A stack of steel weights, 90 kg in all, slides up and down on two upright rods, with a stroke of 236 mm. You have one of the rods.

Heights are from the surface that it stands on, inside the tower's bottom tube. A socket with a 21 mm bore surrounds it up to 47, then a plate with a 20.5 mm hole up to 53. The top beam's underside is at 1,331. An M8 × 20 screw comes down there through a 9 mm hole in the beam's 6 mm plate and must hold the rod. The weights run on nylon bushes with a bore of at least 20.7 mm, and the top weight on acetal bushes of 20.5 mm.

Somebody may shove the stack: take 100 N sideways at mid-height. The rod is wiped with disinfectant, gets sweat on it and has to run smoothly for ten years. 600 a year.

The bushes and the plate leave room for a 20 mm rod, 1,331 mm long, so that it stands on the tube and just meets the beam.

I use solid C45 bright bar. It is straight and round as bought, and the end can be tapped directly, where a tube would need a plug. The top has an M8 thread 18 mm deep. The screw passes 6 mm of beam and enters 14 mm, and its pull clamps rod and beam together.

With 100 N halfway up the 1,278 mm between plate and beam, the rod bends F·L³/(48·E·I) = 2.6 mm. The stack still slides.

A 20 µm layer of hard chrome gives the bushes a smooth, hard surface and resists sweat and cleaner. The bottom needs no fixing, because the plate's hole locates it.

CAD program (OpenSCAD, mm):

```openscad
// Guide rod.

$fn = 96;

PITCH = [[5, 0.8], [8, 1.25], [10, 1.5], [12, 1.75]];

WALL = 3;
PLATE = 6;
HEAVY = 8;
SOLE = 8;
FLOOR = SOLE + PLATE;
TOWER_TOP = 1340;
BEAM_Z = TOWER_TOP + HEAVY;
ROD_D = 20;
ROD_L = BEAM_Z - FLOOR - WALL;
TAP_D = 8;
TAP_DEPTH = 18;

eps = 0.01;

// A hole of diameter d, sunk from the top end of the rod.
module end_hole(d, depth) {
    translate([0, 0, ROD_L - depth])
        cylinder(d = d, h = depth + eps);
}

// A blind thread's core hole runs three pitches further.
difference() {
    cylinder(d = ROD_D, h = ROD_L);
    end_hole(TAP_D, TAP_DEPTH);
    end_hole(round((TAP_D - lookup(TAP_D, PITCH)) * 10) / 10,
             TAP_DEPTH + 3 * lookup(TAP_D, PITCH));
}
```
